This is the structural sheet of a kiosk's narrow left door; a decorative panel covers it. Origin: the hatch's centre, x to the right, z up.

It is welded to a C-shaped frame of 30 mm tube, whose upright is centred at x = -152 and whose arms, at z = -775 and 1,045, end at x = 43. The right-hand side has no tube: there the sheet laps a post on the other door, which starts at x = 141. That door's sheet edge runs through (52, -785), (158, -589), (158, 919) and (52, 1,055); leave 4 mm, measured along x.

Through it pass the hatch rim's spigot, 170 x 260 with round ends, and two 22 mm locks at x = 107, z = -585 and 895, each pulling 100 N; flats in the decorative panel's holes keep them from turning. M4 panel screws: x = -117 and 123, z = -455, 195, 795. Shutter guides, 2.9 tapping screws: x = ±101, z = -115, 135, 385. Shutter drive, 60 N, 4.2 tapping screws: x = 0, z = 447 and 459.

200 a year, indoors.

With no tube along its right-hand side, the sheet itself must carry the locks and hold tapping screws. I therefore use 2 mm DC01, laser-cut flat, welded to the frame and powder coated.

It is 316 wide and 1,840 high. The right edge stands at x = 154, which keeps the 4 mm joint to the other door and laps its post by 13, so closing this door also holds that one shut. Top and bottom corners on the right are cut back along the same joint.

The hatch hole is 172 x 262, 1 clear of the spigot all round. The lock holes are 23, plain and round. Six 4.5 holes clear the panel screws.

Shutter guides and drive screw straight into the sheet: six 2.3 pilots for the 2.9 screws, and two 3.2 pilots for the 4.2 screws. That saves nuts behind the door.

The model, in CadQuery:

```python
"""Left skin. Its origin lies 135 above the hatch's centre, on the face that is welded to the frame; the front is at -y.

The sizes below count from the kiosk's middle and from the floor, where the hatch's centre is at x = -373, z = 905.
"""

import math
import cadquery as cq

SIDES = (-1, 1)
CLEAR = {3: 3.4, 4: 4.5, 5: 5.5, 6: 6.6, 8: 9}  # clearance holes
PILOT, SMALL_PILOT = 3.2, 2.3  # for tapping screws 4.2 and 2.9


def grid(xs, ys):
    return [(x, y) for x in xs for y in ys]


def row(pitch, count, middle=0):
    return [middle + (k - (count - 1) / 2) * pitch for k in range(count)]


WIDTH = 1080
HEIGHT = 1850
CORNER = 130
FLOOR = 115  # underside of the cabinet
TOP, MID = FLOOR + HEIGHT, FLOOR + HEIGHT / 2
SKIN_T = 2
EDGE_X, EDGE_LOW, EDGE_HIGH, EDGE_R = WIDTH / 2 - 5, FLOOR + 5, TOP - 5, CORNER - 5  # the black frame shows 5 all round
SPLIT_X = -219
SPLIT_END = -325
SPLIT_KNEES = (316, 1824)
LEFT_PANEL = [
    (-EDGE_X, EDGE_LOW, EDGE_R),
    (SPLIT_END, EDGE_LOW, 8),
    (SPLIT_X, SPLIT_KNEES[0], 30),
    (SPLIT_X, SPLIT_KNEES[1], 30),
    (SPLIT_END, EDGE_HIGH, 8),
    (-EDGE_X, EDGE_HIGH, EDGE_R),
]
DATUM = (-373, MID)
BUSHES = grid((-490, -250), (450, 1100, 1700))
HATCH_X = -373
HATCH_Z = 905
HATCH_W = 160
HATCH_H = 250
HATCH_WALL = 5
LOCK_X = -266
LOCK_ZS = (320, 1800)
LOCK_WAY = 23
SHUTTER_H = 290
SHUTTER_Z = 772
SHUTTER_TRAVEL = 260
SHUTTER_TOP = SHUTTER_Z + SHUTTER_H
GUIDE_X = 101
GUIDE_Z = 1040
GUIDE_HOLES = row(250, 3)
BRACKET_T = 3
BUFFER_H = 10
MOUNT_HOLES = (14, 26)
SHUTTER_MOTOR_Z = SHUTTER_TOP + BRACKET_T + SHUTTER_TRAVEL + BUFFER_H + BRACKET_T


def facing(x, z, y=0):
    """An upright workplane that takes sizes of the front, for a piece whose origin lies at x, z."""
    return cq.Workplane("XZ", origin=(-x, y, -z))


def outline(workplane, corners):
    """A closed outline from corners (x, y, radius)."""
    points = [cq.Vector(x, y) for x, y, _ in corners]
    for k, (p, (_, _, radius)) in enumerate(zip(points, corners)):
        come = (p - points[k - 1]).normalized()
        go = (points[(k + 1) % len(points)] - p).normalized()
        half = come.getAngle(go) / 2
        reach = radius * math.tan(half)
        start, end = p - come * reach, p + go * reach
        middle = p + (go - come).normalized() * (radius / math.cos(half) - radius)
        workplane = workplane.moveTo(start.x, start.y) if k == 0 else workplane.lineTo(start.x, start.y)
        workplane = workplane.threePointArc((middle.x, middle.y), (end.x, end.y))
    return workplane.close()


front = facing(*DATUM)
skin = outline(front, LEFT_PANEL).extrude(SKIN_T)

# hatch opening
grown = HATCH_WALL + 1
skin = (
    skin.copyWorkplane(front)
    .pushPoints([(HATCH_X, HATCH_Z)])
    .slot2D(HATCH_H + 2 * grown, HATCH_W + 2 * grown, 90)
    .cutBlind(SKIN_T)
)

# holes for the locks, bushes, shutter guides and shutter motor
for d, points in (
    (LOCK_WAY, [(LOCK_X, z) for z in LOCK_ZS]),
    (CLEAR[4], BUSHES),
    (SMALL_PILOT, [(HATCH_X + s * GUIDE_X, GUIDE_Z + z) for s in SIDES for z in GUIDE_HOLES]),
    (PILOT, [(HATCH_X, SHUTTER_MOTOR_Z + z) for z in MOUNT_HOLES]),
):
    skin = skin.copyWorkplane(front).pushPoints(points).circle(d / 2).cutBlind(SKIN_T)

result = skin
```
